A black panel fills the gap between two corner lights on the front of a robot and hides the steelwork behind. 300 a year.

Datum: the level of the lights' undersides, at the vehicle's centreline. The gap reaches from 1 mm below it, where the front cover ends, to 39 mm above it. The lights' inner ends are 216 mm out at the bottom. They slope in to 186 mm out at 28 mm up, then rise straight.

The panel rests on two tapped steel lugs, each 24 x 24 mm, with their feet at the datum's level and centred 130 mm either side. Each has an M5 thread in its middle line, 17 mm up. Their front faces are in one plane. The body's front surface is 5 mm ahead of it.

A depth camera sits 1 mm behind that plane. Its three 11 mm lenses are 12.5 mm up, at the centre and 30 mm either side, and from its centre each needs a free view of 45 degrees all round, with nothing in front of it. The panel carries no load, but it gets wiped daily.

Flat, black and easily wiped: 3 mm black acrylic sheet does this without paint, and a laser leaves its edge clean. The panel sits 2 mm behind the body's front surface, where it is less likely to be scraped.

Its outline follows the lights' sloping ends, 1 mm further in, and its 38 mm height leaves 1 mm at the top and 1 mm at the bottom. These gaps allow for the neighbours' tolerances.

Black acrylic would blind the camera, so there is an open window, 84 x 17 mm with 6 mm corners. The panel's front face is 4 mm ahead of the camera. The nearest edge is 7.5 mm from a lens's centre, so the view is free to about 60 degrees.

Two 5.5 mm holes, 17 mm up and 130 mm either side, take M5 button screws into the lugs. They are the only fixings, and the panel comes off from the front.

The part in CadQuery (millimetres):

```python
"""Fascia. x forward, y left, z up from the vehicle's origin on the floor: the brief's datum is at z = 751, the lugs' front plane at x = 289."""

import cadquery as cq

SIDES = (-1, 1)
FRONT = 294
LIGHT_Z, LIGHT_Y, LIGHT_FOOT_Y = 751, 186, 216  # corner lights: underside, and inner end above and below
FASCIA_SCREW_Y = 130
PLATE_T = 5
LUG_L = 24
LUG_HOLE = 7


def both(*corners):
    """Corners on the left of the centre plane, followed by their mirror images."""
    return [*corners, *((-y, z) for y, z in corners[::-1] if y)]


# the depth camera's window
window = (
    cq.Workplane("YZ", origin=(FRONT - PLATE_T, 0, LIGHT_Z))
    .moveTo(0, (5 + 22) / 2)
    .rect(2 * 42, 22 - 5)
    .extrude(3)
    .edges("|X")
    .fillet(6)
)

fascia = (
    cq.Workplane("YZ", origin=(FRONT - PLATE_T, 0, LIGHT_Z))
    .polyline(both((LIGHT_FOOT_Y - 1, 0), (LIGHT_Y - 1, 28), (LIGHT_Y - 1, 38)))
    .close()
    .extrude(3)
    .cut(window)
    .pushPoints([(s * FASCIA_SCREW_Y, LUG_L - LUG_HOLE) for s in SIDES])
    .circle(5.5 / 2)
    .cutThruAll()
)

result = fascia
```
